- Brings charging current into a robot vacuum when it backs onto its dock. Two per robot, 600,000 a year.
- Datum: the axis of its screw, at the top of a plastic boss; y toward the robot's rear, z up.
- The boss takes one 2.9 mm screw with a 5.5 mm head. Two small round posts beside it, 2.5 mm across and centred 2 mm behind the screw, leave a gap 10.5 mm wide.
- The rear wall's inner face is 7.6 mm behind the screw at the nearest point, its outer face about 11 mm. It has a window 12 mm wide, from z 2 to 14.
- The dock's sprung pin comes in through the window at z 8 and presses with up to 5 N. It can reach well past the wall.
- 2 A at 16.8 V, several times a day for years, with dust and damp about.
- A lead is soldered on, clear of the screw's head.

The dock's pin has the spring, so this side can be a plain, stiff angle. I stamp it from 0.8 mm brass C260, which conducts and solders well, in a progressive die. Gold plating over a layer of nickel keeps the touching face free of oxide; straight on brass, zinc would work its way through the gold and tarnish it.

The strip is 10 mm wide, so the two posts stop it from turning along with the screw. Its upright leg stands 6.6 mm behind the screw, 1 mm short of the wall, and rises 14 mm to fill the window's height. The posts and the play in the hole let the strip turn by up to about 9°; a corner of the leg then reaches 7.3 mm behind the screw, still clear of the wall.

At 5 N on a lever of 7.6 mm the leg bends with 38/1.07 = 36 MPa, far below what brass yields at, so it keeps its place.

The inside bend radius is 1 mm, more than the thickness, and the bend starts 4.8 mm from the hole's centre, clear of the screw's head. The foot runs 4.5 mm the other way, which leaves a strip beyond the head for the solder joint. The hole is 3.2 mm.

The model, in build123d:

```python
"""Charging contact."""

from build123d import *

CLEAR = 3.2
CONTACT_W = 10
CONTACT_T = 0.8


def disc(r, at=(0, 0)):
    with BuildSketch() as sketch:
        with Locations(at):
            Circle(r)
    return sketch.sketch


def polygon(points, r=0):
    """Corners are rounded by r, or by a point's third number."""
    with BuildSketch() as sketch:
        corners = [p[:2] for p in points]
        clockwise = sum(a[0] * b[1] - a[1] * b[0] for a, b in zip(corners, corners[1:] + corners[:1])) < 0
        Polygon(*(corners[::-1] if clockwise else corners), align=None)
        for p in points:
            if radius := p[2] if len(p) > 2 else r:
                fillet(sketch.vertices().sort_by_distance((*p[:2], 0))[0], radius)
    return sketch.sketch


def prisms(outlines, z0, z1, draft=0, plane=Plane.XY):
    """Each outline at its full size on z0, narrowing by the draft toward z1."""
    way = plane.z_dir * (z1 - z0)
    faces = [plane.offset(z0) * face for outline in (outlines if isinstance(outlines, list) else [outlines]) for face in outline.faces()]
    faces = [face if face.normal_at().dot(way) > 0 else -face for face in faces]
    return [Solid.extrude_taper(face, way, draft) if draft else Solid.extrude(face, way) for face in faces]


def pad(outlines, z0, z1, draft=0, plane=Plane.XY):
    add(prisms(outlines, z0, z1, draft, plane))


def pocket(outlines, z0, z1, draft=0, plane=Plane.XY):
    add(prisms(outlines, z0, z1, draft, plane), mode=Mode.SUBTRACT)


def bores(points, d, z0, z1, draft=0, plane=Plane.XY):
    pocket([disc(d / 2, p) for p in points], z0, z1, draft, plane)


ALONG_X = Plane.YZ
CONTACT_FOOT, CONTACT_REACH, CONTACT_RISE, CONTACT_BEND = 4.5, 6.6, 14, 1

t, r = CONTACT_T, CONTACT_BEND
with BuildPart() as part:
    pad(polygon([(-CONTACT_FOOT, 0), (CONTACT_REACH, 0, r + t), (CONTACT_REACH, CONTACT_RISE), (CONTACT_REACH - t, CONTACT_RISE), (CONTACT_REACH - t, t, r), (-CONTACT_FOOT, t)]), -CONTACT_W / 2, CONTACT_W / 2, plane=ALONG_X)
    bores([(0, 0)], CLEAR, 0, t)

result = part.part
```
